In a toy's battery bay this piece joins the plus pole of one AA cell to the minus pole of the next, and carries up to 3 A. Measured from the bay's plastic floor, which is 1.6 mm thick and can have slots to suit, the two cells lie side by side with their axes 7.4 mm up and 14.6 mm apart; a coil spring 5.5 mm across is soldered on at the minus pole, and the closed door leaves 13.5 mm above the floor. The piece stands against the bay's end wall, must stay put when the cells are changed, and is needed 200,000 times a year.

A flat plate does the whole job, so there is nothing to bend: one blank stamped from 0.5 mm brass, nickel plated against tarnish. It is 24.6 mm wide, which takes it 5 mm past each cell's axis, and 13.2 mm high, so it covers both poles and the spring's foot and stays 0.3 mm under the door.

Two legs, one under each cell, hold it. They are 3 mm wide and 4.5 mm long, go right through the floor, and press into slots 0.08 mm narrower. Two legs also keep the plate from twisting when a cell is pushed in sideways.

Current is no problem: 3 A through 13.2 × 0.5 = 6.6 mm² is under 0.5 A/mm². The spring is soldered on before the plate goes into the plastic, which the heat would soften. The leg tips are rounded to find their slots.

The part in build123d (millimetres):

```python
"""Bridge contact."""

import math
from build123d import *

DRAFT = 1.0
CELL_PITCH = 14.6
CONTACT_T = 0.5
CONTACT_H = 13.2
CONTACT_TAB = 3
Z = Vector(0, 0, 1)


def spot(axis, at, u, v):
    """Sketches across x are drawn in (y, z), across y in (x, z), across z in (x, y)."""
    return Vector(*{"x": (at, u, v), "y": (u, at, v), "z": (u, v, at)}[axis])


def outline(points, axis, at, inset=0.0):
    """A closed sketch through points (u, v) or (u, v, corner radius), drawn smaller all round by inset."""
    flat = [Vector(*p[:2]) for p in points]
    hand = math.copysign(1, sum(a.cross(b).Z for a, b in zip(flat, flat[1:] + flat[:1])))
    corners, place = [], lambda p: spot(axis, at, p.X, p.Y)
    for before, here, after, given in zip(flat[-1:] + flat, flat, flat[1:] + flat[:1], points):
        a, b = (here - before).normalized(), (after - here).normalized()
        tip, turn = here + Z.cross(a + b) * (hand * inset / (1 + a.dot(b))), math.atan2(a.cross(b).Z, a.dot(b))
        radius = max(given[2] - inset * math.copysign(1, turn * hand), 0.2) if len(given) > 2 and given[2] else 0
        back = radius * math.tan(abs(turn) / 2)
        corners.append([place(p) for p in ((tip - a * back, tip + (b - a).normalized() * (radius / math.cos(turn / 2) - radius), tip + b * back) if radius else (tip,))])
    edges = []
    for corner, following in zip(corners, corners[1:] + corners[:1]):
        edges += [Edge.make_three_point_arc(*corner)] if len(corner) > 1 else []
        edges.append(Edge.make_line(corner[-1], following[0]))
    return Wire(edges)


def pad(points, axis, start, end, draft=DRAFT, inset=0.0):
    """The sketch extruded from start to end; it narrows by the draft, or widens if that is negative."""
    first = outline(points, axis, start, inset)
    if not draft:
        return Solid.extrude(Face(first), spot(axis, end - start, 0, 0))
    return Solid.make_loft([first, outline(points, axis, end, inset + abs(end - start) * math.tan(math.radians(draft)))], ruled=True)


def contact_outline(cells):
    """A plate over that many AA cells, with a tab for each; y runs from the bay's floor toward the door."""
    half, tabs = CELL_PITCH * (cells - 1) / 2 + 5, [CELL_PITCH * (k - (cells - 1) / 2) for k in range(cells)]
    legs = [p for x in tabs for p in ((x - CONTACT_TAB / 2, 0, 0.25), (x - CONTACT_TAB / 2, -4.5, 0.8), (x + CONTACT_TAB / 2, -4.5, 0.8), (x + CONTACT_TAB / 2, 0, 0.25))]
    return [(-half, 0, 0.5), *legs, (half, 0, 0.5), (half, CONTACT_H, 1.5), (-half, CONTACT_H, 1.5)]


cells = 2

with BuildPart() as plate:
    add(pad(contact_outline(cells), "z", 0, CONTACT_T, 0))

result = plate.part
```
